- Right end of a moving router gantry: joins four guide shafts to a foot and carries the cross-axis motor.
- Datum: lower edge and fore-and-aft middle.
- Shafts: 16 mm, tapped M6, 23 mm before and behind the middle, 40 and 185 mm up; ends 5 mm beyond the inner face; parallel within 0.03 mm.
- Outside: a foot 10 mm thick and 200 mm long at the lower edge, with five M4 threads 35 mm apart; two gussets 45 mm either side of the middle, with M4 threads 66, 106 and 146 mm up.
- Lead screw: 14.5 mm behind the middle, 112.5 mm up. Its 22 mm thrust bearing sits 4.5 mm deep from outside; motor screws M3 on a 31 mm square.
- Cable tube, 12 mm, 56 mm behind, 32.5 mm up. Switch holder inside: two M3, 10 mm behind, 126 and 146 mm up, its cable leaving to the outside.
- Screw thrust 130 N at most. Ten a year.

Parallel shafts are what this plate is for, so all four pockets are milled in one set-up from the inner face. Each is 5 mm deep. In 15 mm plate that leaves 10 mm for the M6 screw to pull against. 6061 machines well and keeps the moving mass down.

The plate is 200 mm wide at the foot and tapers to 115 mm at the top, 225 mm up, where only the shafts need metal. A rebate 2 mm deep and 10 mm high in the outer face sets its shoulder on the foot's edge, so the gantry's weight doesn't hang on the five M4 screws.

Screw heads on the inner face are sunk, 4.2 mm for M4 and 3.5 mm for the motor's M3, which keeps that face clear for the carriage. The bearing seat opens outward, with a 14 mm hole behind it that clears the turning inner ring. A 5 mm hole, countersunk at both faces, takes the switch cable through.

The part in build123d (millimetres):

```python
"""Right side plate.

It is drawn lying flat: x runs to the rear, y up from the lower edge and z outward from the inner face.
"""

from build123d import *

CLEAR = {2: 2.4, 3: 3.4, 4: 4.5, 5: 5.5, 6: 6.6}  # clearance holes
SINK = {3: 6.5, 4: 7.5}  # counterbores for cap heads
CORE = {3: 2.5, 4: 3.3, 5: 4.2, 6: 5}  # tap drills
HEAD_SINK = 4.2  # depth of the M4 counterbores
TAP_RUN = 2  # the drill goes on so far under a thread
LEAD_IN = 0.5
DECK = 50  # height of this plate's lower edge above the bench; MID is counted from the bench too
SIDE_T, SIDE_H, SIDE_BASE, SIDE_TOP = 15, 225, 200, 115
FOOT_T = 10
REBATE = 2  # the side plate stands on the foot's edge
FOOT_SCREW_STEP = 35
GUSSET_Y = 45
GUSSET_BACK = (56, 96, 136)  # screws above the foot
SHAFT_D, SHAFT_Y, SHAFT_RISE, SHAFT_STEP = 16, 23, 40, 145
SHAFT_SEAT = 5  # pockets in the side plates
MID = DECK + SHAFT_RISE + SHAFT_STEP / 2  # height of the X screw and the carriage's middle
BEARING_D = 22
BEARING_SEAT = 4.5  # the rest of the bearing stands out and centres the motor spacer
BEARING_PASS = 14
MOTOR_HOLES = 31
MOTOR_SINK = 3.5  # heads of the X motor's screws
X_SCREW_Y = 14.5
PLATE_T = 8
SWITCH_PRESSED = 14.3  # from the switch's holes to the rear face of the carriage plate, which presses its roller: the switch trips at 14.8 and bottoms at 14
HOLDER_HOLES = 20
HOLDER_TAP = 7
HOLDER_SWITCH = 8.3
X_SWITCH = (PLATE_T / 2 + SWITCH_PRESSED - HOLDER_SWITCH, 23.5)  # its holder on the right plate: behind and above the carriage's middle
WIRE_HOLE = 5
TUBE_D, TUBE_WALL, TUBE_PLAY, TUBE_AT = 12, 1, 0.2, (56, 32.5)  # takes the cables of the X motor and X switch across to the left
SIDE_WIRE = (64, 115)  # way of the X switch's cable through the right plate
HIGH = (Align.CENTER, Align.CENTER, Align.MAX)
RIGHT = (1, 0, 0)
REAR = (0, 1, 0)
UP = (0, 0, 1)
DOWN = (0, 0, -1)
SIDES = (1, -1)  # the two ways from a middle line


def place(origin, z=UP, x=None):
    """A place at origin, with its own z and x along the given directions."""
    return Plane(origin, x_dir=x or (REAR if abs(z[0]) > 0.99 else RIGHT), z_dir=z).location


def grid(dx, dy, x=0, y=0):
    """The corners of a rectangle about (x, y)."""
    return [(x + i * dx / 2, y + j * dy / 2) for i in (-1, 1) for j in (-1, 1)]


def tapped(places, d, depth):
    """Blind threads down from each place, with the tap drill's run and point under them."""
    r, end = CORE[d] / 2, depth + TAP_RUN
    with BuildPart(mode=Mode.PRIVATE) as hole:
        with BuildSketch(Plane.XZ):
            Polygon((0, 0), (0, -end - 0.6 * r), (r, -end), (r, -depth), (d / 2, -depth), (d / 2, 0), align=None)
        revolve(axis=Axis.Z)
    return [p * hole.part for p in places]


def seat(d, depth):
    """The room of a round seat with its lead-in, down from z = 0."""
    with BuildPart(mode=Mode.PRIVATE) as room:
        with BuildSketch(Plane.XZ):
            Polygon((0, 0), (0, -depth), (d / 2, -depth), (d / 2, -LEAD_IN), (d / 2 + LEAD_IN, 0), align=None)
        revolve(axis=Axis.Z)
    return room.part


SIDE_OUTLINE = [(-SIDE_BASE / 2, 0), (SIDE_BASE / 2, 0), (SIDE_BASE / 2, FOOT_T), (SIDE_TOP / 2, SIDE_H), (-SIDE_TOP / 2, SIDE_H), (-SIDE_BASE / 2, FOOT_T)]
SHAFT_HOLES = grid(2 * SHAFT_Y, SHAFT_STEP, 0, MID - DECK)
FOOT_EDGE_HOLES = [k * FOOT_SCREW_STEP for k in range(-2, 3)]
SIDE_SUNK_HOLES = [(y, FOOT_T / 2) for y in FOOT_EDGE_HOLES] + [(s * GUSSET_Y, FOOT_T + z) for s in SIDES for z in GUSSET_BACK]
RIGHT_AXIS = (X_SCREW_Y, MID - DECK)
X_MOTOR_HOLES = grid(MOTOR_HOLES, MOTOR_HOLES, *RIGHT_AXIS)
RIGHT_TUBE = TUBE_AT
X_SWITCH_TAPS = [place((X_SWITCH[0], MID - DECK + X_SWITCH[1] + s * HOLDER_HOLES / 2, 0), DOWN) for s in SIDES]


def side_plate(tube):
    """What both side plates share. The inner face lies on z = 0."""
    with BuildPart() as plate:
        with BuildSketch():
            Polygon(*SIDE_OUTLINE, align=None)
        extrude(amount=SIDE_T)
        with Locations((0, FOOT_T / 2, SIDE_T)):
            Box(SIDE_BASE, FOOT_T, REBATE, align=HIGH, mode=Mode.SUBTRACT)
        with Locations(*[place((*p, 0), DOWN) for p in SHAFT_HOLES]):
            add(seat(SHAFT_D, SHAFT_SEAT), mode=Mode.SUBTRACT)
            Hole(CLEAR[6] / 2, SIDE_T)
        with Locations(*[place((*p, 0), DOWN) for p in SIDE_SUNK_HOLES]):
            CounterBoreHole(CLEAR[4] / 2, SINK[4] / 2, HEAD_SINK, SIDE_T)
        with Locations(place((*tube, 0), DOWN)):
            add(seat(TUBE_D + TUBE_PLAY, SHAFT_SEAT), mode=Mode.SUBTRACT)
        with Locations((*tube, SIDE_T)):
            add(seat(TUBE_D - 2 * TUBE_WALL, SIDE_T), mode=Mode.SUBTRACT)
    return plate.part


with BuildPart() as plate:
    add(side_plate(RIGHT_TUBE))
    with Locations((*RIGHT_AXIS, SIDE_T)):
        add(seat(BEARING_D, BEARING_SEAT), mode=Mode.SUBTRACT)
        Hole(BEARING_PASS / 2, SIDE_T)
    with Locations(*[place((*p, 0), DOWN) for p in X_MOTOR_HOLES]):
        CounterBoreHole(CLEAR[3] / 2, SINK[3] / 2, MOTOR_SINK, SIDE_T)
    with Locations(place((*SIDE_WIRE, 0), DOWN), place((*SIDE_WIRE, SIDE_T))):
        CounterSinkHole(WIRE_HOLE / 2, WIRE_HOLE / 2 + LEAD_IN, SIDE_T, 90)
    add(tapped(X_SWITCH_TAPS, 3, HOLDER_TAP), mode=Mode.SUBTRACT)

result = plate.part
```
